The moving hip and thigh spring of an exoskeleton's right leg need an outer cover against dust and fingers, 200 a year and without moulds. Measured outward from a mounting face and from the hip axis, it must clear a bearing plate of 21 mm radius with a 25 mm wide stem, 12.5 mm out and ending 52 mm down, its 25 mm boss that rises to 16 mm, a 4 mm stop pin 13 mm out, 13 mm below the axis and 10.9 mm in front of it, and a 25 mm spring pack centred 16 mm behind the axis, down to 209 mm. Under the plate's stem the cover rests on a step of the housing, just as wide, 6 mm out and ending 63 mm down. Four M3 screws come from the inner side, the upper two through that step, 57 and 218.5 mm down and 7.5 mm either side of the spring's axis; above the hip a fixed part passes up to 9.5 mm out, and a cap turns over the boss from 16.5 mm out.

A deep, thin shell with pockets on its inside would need a mould or long milling. Printing it in PA12 powder needs no tool; it is then smoothed and painted.

The outline is a P: a round head of 22.5 mm radius over the hub and a 30 mm wide stem over the spring. The head's face is 15.5 mm out, so the boss comes through a 26 mm hole and the cap still clears the cover by 1 mm. Inside, 0.35 mm of play all round allows for printing; only on the face of the step, where the upper screws clamp it, does the cover lie without play.

The stem is 15 mm deep with half of a 26 mm bore, which leaves 2 mm of wall over the spring. A short ramp joins stem and neck. The head's rim starts 10 mm out, so the fixed part can pass beneath it.

Screws would strip printed threads when the cover comes off for service, so the four holes take heat-set M3 inserts. Three shallow grooves cross the stem and leave 1.5 mm of wall there.

CAD program (FreeCAD, mm):

```python
"""Right cover."""

import math
import FreeCAD as App
import Part
from FreeCAD import Vector

PLAY = 0.1
PRINTED = 0.5
HUB_R, HALF = 21, 15  # discs and cheeks; half the section of the thigh housing
OUTER_CHEEK = (10, 12.5)
ROPE_R = 16
CHEEK_BOSS = 25
STOP_R = 17
STOP_AT = 220
STOP_D = 4
STOP_X = (-HALF, 13)
CORNER = 4.5
CHAMBER_TOP, CHAMBER_END, CHAMBER_BORE = (-38, -20), -225, 26  # top at the front and at the back
HORN = ((19.5, -11), (25.5, -15))  # keeps fingers from where the rope runs onto the pulley; its top falls away from the fixed part above the hip
BULKHEAD, BULKHEAD_STEP, BULKHEAD_HALF = (-52, -63), 6, 12.5  # ends of its high and its low step
WELL_END = -212
COVER_SCREW_Z, COVER_SCREW_Y = (-57, -218.5), 7.5
GROOVES, GROOVE_D, GROOVE_DEEP = (-80, -88, -96), 3, 0.5
COVER_R, COVER_RIM, COVER_FACE, COVER_NECK, COVER_RAMP = 22.5, 10, 15.5, 14.2, (-53, -68)
COVER_EDGES, COVER_PLAY = (3, 1.5, 6), 0.35  # radii at head, neck and stem
INSERT = (4, 4)  # heat-set, M3: across and long
EX = Vector(1, 0, 0)
EZ = Vector(0, 0, 1)


def polar(radius, angle):
    """(y, z) of a point on a ray from the hip axis."""
    a = math.radians(angle)
    return radius * math.sin(a), radius * math.cos(a)


def rounded(before, corner, after, radius):
    """Start, middle and end of the arc that rounds a corner."""
    a = (before - corner).normalize()
    b = (after - corner).normalize()
    half_angle = a.getAngle(b) / 2
    reach = radius / math.tan(half_angle)
    middle = corner + (a + b).normalize() * (radius / math.sin(half_angle) - radius)
    return corner + a * reach, middle, corner + b * reach


def profile(*corners):
    """Closed wire through corners, each given as a point and its radius."""
    count = len(corners)
    arcs = []
    for i, (point, radius) in enumerate(corners):
        if radius:
            arcs.append(rounded(corners[i - 1][0], point, corners[(i + 1) % count][0], radius))
        else:
            arcs.append((point, point, point))
    edges = []
    for i, (start, middle, end) in enumerate(arcs):
        if corners[i][1]:
            edges.append(Part.Arc(start, middle, end).toShape())
        edges.append(Part.LineSegment(end, arcs[(i + 1) % count][0]).toShape())
    return Part.Wire(edges)


def holes_along_x(shape, d, start, end, *points):
    for y, z in points:
        shape = shape.cut(Part.makeCylinder(d / 2, end - start, Vector(start, y, z), EX))
    return shape


def p_outline(radius, half, end):
    """The hub's circle with the stem of the thigh housing behind it."""
    shoulder = Vector(0, ROPE_R + half, CHAMBER_TOP[1])
    tangent = math.degrees(math.atan2(shoulder.y, shoulder.z) - math.acos(radius / shoulder.Length))
    touch = Vector(0, *polar(radius, tangent))
    front_foot = Vector(0, ROPE_R - half, end)
    back_foot = Vector(0, ROPE_R + half, end)
    back_start, back_middle, back_end = rounded(back_foot, shoulder, touch, HUB_R)

    # hollow corner between the circle and the front of the stem
    r = CORNER + HUB_R - radius + 1.5
    y = ROPE_R - half - r
    centre = Vector(0, y, -math.sqrt((radius + r) ** 2 - y ** 2))
    on_circle = centre * (radius / (radius + r))
    on_stem = centre + Vector(0, r, 0)
    middle = centre + (on_circle - centre + on_stem - centre).normalize() * r

    return Part.Face(Part.Wire([
        Part.Arc(touch, Vector(0, -radius, 0), on_circle).toShape(),
        Part.Arc(on_circle, middle, on_stem).toShape(),
        Part.LineSegment(on_stem, front_foot).toShape(),
        Part.LineSegment(front_foot, back_foot).toShape(),
        Part.LineSegment(back_foot, back_start).toShape(),
        Part.Arc(back_start, back_middle, back_end).toShape(),
        Part.LineSegment(back_end, touch).toShape(),
    ]))


COVER_SCREWS = [[(ROPE_R + side * COVER_SCREW_Y, z) for side in (-1, 1)] for z in COVER_SCREW_Z]
INSERT_X = (BULKHEAD_STEP, 0)
STOP_PIN = polar(STOP_R, STOP_AT)


def above_chamber():
    """What lies above the sloping top of the housing and its horn."""
    front, back = Vector(0, ROPE_R - HALF, CHAMBER_TOP[0]), Vector(0, ROPE_R + HALF, CHAMBER_TOP[1])
    root = front + (back - front) * ((HORN[0][0] - front.y) / (2 * HALF))
    tip, heel = [Vector(0, *p) for p in HORN]
    ends = front - (back - front), heel + (heel - tip) * 2
    return Part.Face(profile(
        (ends[0], 0), (root, CORNER), (tip, 2), (ends[1], 0),
        (Vector(0, ends[1].y, 2 * HUB_R), 0), (Vector(0, ends[0].y, 2 * HUB_R), 0)))


def stem_section(face, radius, half=HALF):
    return profile(
        (Vector(0, ROPE_R - half, 0), 0), (Vector(face, ROPE_R - half, 0), radius),
        (Vector(face, ROPE_R + half, 0), radius), (Vector(0, ROPE_R + half, 0), 0))


def make_left_cover():
    head_edge, neck_edge, stem_edge = COVER_EDGES
    cover = p_outline(COVER_R, HALF, COVER_RAMP[0]).extrude(EX * COVER_NECK)
    cover = cover.makeFillet(neck_edge, [
        e for e in cover.Edges
        if e.CenterOfMass.x > COVER_NECK - 0.01 and e.CenterOfMass.z > COVER_RAMP[0] + 1])

    # flat head with a rounded rim
    crown_r = COVER_R - 2 * PLAY
    crown = Part.Face(profile(
        (Vector(0, 0, 0), 0), (Vector(COVER_FACE, 0, 0), 0),
        (Vector(COVER_FACE, crown_r, 0), head_edge), (Vector(0, crown_r, 0), 0)))
    cover = cover.fuse(crown.revolve(Vector(0, 0, 0), EX, 360)).removeSplitter()

    ramp = Part.makeLoft(
        [stem_section(face, radius).translated(EZ * z)
         for z, face, radius in zip(COVER_RAMP, (COVER_NECK, HALF), (neck_edge, stem_edge))],
        True, True)
    cover = cover.fuse(ramp).removeSplitter()
    stem = Part.Face(stem_section(HALF, stem_edge)).extrude(EZ * (COVER_RAMP[1] - CHAMBER_END))
    cover = cover.fuse(stem.translated(EZ * CHAMBER_END)).removeSplitter()

    cover = cover.cut(above_chamber().extrude(EX * COVER_RIM))
    hollow = p_outline(HUB_R + COVER_PLAY, BULKHEAD_HALF + COVER_PLAY, BULKHEAD[0] - COVER_PLAY)
    cover = cover.cut(hollow.extrude(EX * (OUTER_CHEEK[1] + COVER_PLAY)))
    step_half = BULKHEAD_HALF + COVER_PLAY
    cover = cover.cut(Part.makeBox(
        BULKHEAD_STEP, 2 * step_half, -BULKHEAD[1] + BULKHEAD[0] + 1,
        Vector(0, ROPE_R - step_half, BULKHEAD[1] - COVER_PLAY)))
    cover = cover.cut(Part.makeCylinder(CHAMBER_BORE / 2, BULKHEAD[1] - WELL_END, Vector(0, ROPE_R, WELL_END)))

    out = GROOVE_D / 2 - GROOVE_DEEP
    way_round = stem_section(HALF + out, stem_edge + out, HALF + out)
    path = Part.Wire([e for e in way_round.Edges if e.CenterOfMass.x > 0.01])
    ring = Part.Wire(Part.Circle(Vector(0, ROPE_R - HALF - out, 0), EX, GROOVE_D / 2).toShape())
    groove = path.makePipeShell([ring], True, False)
    for z in GROOVES:
        cover = cover.cut(groove.translated(EZ * z))

    cover = holes_along_x(cover, CHEEK_BOSS + 2 * PRINTED, 0, COVER_FACE, (0, 0))
    cover = holes_along_x(cover, STOP_D + 2 * PRINTED, 0, STOP_X[1] + PRINTED, STOP_PIN)
    for x, points in zip(INSERT_X, COVER_SCREWS):  # heat-set inserts
        cover = holes_along_x(cover, INSERT[0], x, x + INSERT[1] + 2, *points)
    return cover.removeSplitter()


piece = make_left_cover()

result = piece.mirror(Vector(0, 0, 0), EX)
Part.show(result)
```
